This is the floor and both side walls of a −40 °C chamber, 460 mm wide inside. Positions: from the centre line, rearward from the floor's front edge, up from the floor.

A flat back sheet closes it at 250 mm. The front sheet rises straight for 100 mm, then leans forward to −45 mm at 277 mm high. A frame lies on top, sloping from there to 303 mm at the back. Foam surrounds everything, and a cooling pipe is soldered on outside. Inside, a shelf's stand fills the left lower corner from front to back, 54 mm high and 89.5 mm wide; it is welded tight to floor and wall.

Through the floor:
- four M5 bolts, 19 mm either side, at 39 and 107 mm; they clamp the knife's bed onto a solid spacer below
- a 12 mm drain tube, 100 mm left, at 58 mm

Through the left wall (rearward / up):
- 6 mm probes at 228/180 and 101/68, a lead at 58/67
- 14 mm cable bungs at 184/282 and 228/270
- M4 screws at 193/150 and 217/150

Meltwater, 70% ethanol and UV reach it. 200 a year.

Water, ethanol and UV rule out paint, and the joints to front and back must be welded tight, so I take stainless steel 304. It also conducts heat poorly for a metal, and at 1 mm thick it leads little warmth down from the frame. The foam backs the thin walls.

Floor and sides are one laser-cut sheet with two bends of 1 mm inside radius. That leaves no weld along the right lower corner, where meltwater can gather; the left one stays dry under the shelf's stand, whose own edges are welded tight. The edges toward the front and back sheets are welded.

The side walls follow the front sheet: upright for 100 mm, then forward by 45 mm. Their top edges slope from 277 to 303 mm to meet the frame.

The four bed holes are 5.5 mm, so the bolts pass freely, and the sheet is merely clamped between bed and spacer. The drain hole is 12.1 mm, a close fit for welding in the tube. Probe and lead holes are 6.2 mm, bung holes 14 mm and screw holes 4.5 mm, all in the left wall.

CAD program (FreeCAD, mm):

```python
"""Liner."""

from math import cos, radians, tan
import FreeCAD as App
import Part
from FreeCAD import Vector

X, Y, Z = Vector(1, 0, 0), Vector(0, 1, 0), Vector(0, 0, 1)
CLEAR = {3: 3.4, 4: 4.5, 5: 5.5, 6: 6.6, 8: 9}

HALF = 350
SLOPE, SEAM_Z = 5, 1005
BOTTLE_Y = 58
RIM_Z = 36
ROOM_X = 230
ROOM_Y = 250
ROOM_Z = 760
KNEE_Z = 860
LIP_Y = -45
LINER = 1
BED_Y = 73
BED_HOLES = [(x, y) for x in (-19, 19) for y in (-34, 34)]
SHELF_Z = 814
SHELF_T = 26
COLD_Y = 46
COLD_T = 12
MODULE_T = 4
MODULE_Z = SHELF_T - COLD_T - MODULE_T
CUP, CUP_SCREWS = Vector(-ROOM_X, 205, 910), (-12, 12)
AIR_PROBE = (-ROOM_X + 30, 228, 940)
CUTOUT, PELTIER_PORT = (-ROOM_X + 30, 101, SHELF_Z + 14), (-ROOM_X, COLD_Y + 12, SHELF_Z + MODULE_Z + 3.3)
DRAIN = (-100, BOTTLE_Y)
LAMP_PORT = (-ROOM_X, 184, 1042)
EVAP_Y = 228
EVAP_Z = (1015, 1045)
HEATER_PORT = (-ROOM_X, EVAP_Y, sum(EVAP_Z) / 2)


def seam_z(y, above=0):
    return SEAM_Z + y * tan(radians(SLOPE)) + above / cos(radians(SLOPE))


def prism(outline, span):
    """Outline of (y, z) points, extruded along x."""
    points = [Vector(span[0], y, z) for y, z in outline]
    face = Part.Face(Part.makePolygon(points + points[:1]))
    return face.extrude(X * (span[1] - span[0]))


def trough(x, z, r):
    """Block from -x to x, standing on z, with its two long bottom edges rounded."""
    block = Part.makeBox(2 * x, 2 * HALF, HALF - z, Vector(-x, -HALF, z))
    edges = [
        e for e in block.Edges
        if abs(e.CenterOfMass.z - z) < 1e-6 and abs(abs(e.CenterOfMass.x) - x) < 1e-6
    ]
    return block.makeFillet(r, edges)


def holes(d, depth, points, way=Z):
    return [Part.makeCylinder(d / 2, depth, p, way) for p in points]


KNEE, LIP = (0, KNEE_Z - ROOM_Z), (LIP_Y, seam_z(LIP_Y, RIM_Z) - ROOM_Z)
ROOM_H = seam_z(ROOM_Y, RIM_Z) - ROOM_Z


def in_room(*points):
    return [Vector(p) - Z * ROOM_Z for p in points]


def side_ports(depth, cable):
    probes = in_room(*[(-ROOM_X, y, z) for _, y, z in (AIR_PROBE, CUTOUT, PELTIER_PORT)])
    return holes(6.2, depth, probes, -X) + holes(cable, depth, in_room(LAMP_PORT, HEATER_PORT), -X)


sheet = trough(ROOM_X + LINER, -LINER, 2 * LINER).cut(trough(ROOM_X, 0, LINER))
side = prism([(0, -LINER), (ROOM_Y, -LINER), (ROOM_Y, ROOM_H), LIP, KNEE], (-HALF, HALF))
liner = sheet.common(side)

cuts = holes(CLEAR[5], LINER, [Vector(x, BED_Y + y, 0) for x, y in BED_HOLES], -Z)
cuts += holes(12.1, LINER, [Vector(*DRAIN)], -Z)
cuts += holes(CLEAR[4], LINER, in_room(*[CUP + Y * y for y in CUP_SCREWS]), -X)
cuts += side_ports(LINER, 14)

result = liner.cut(cuts)
Part.show(result)
```
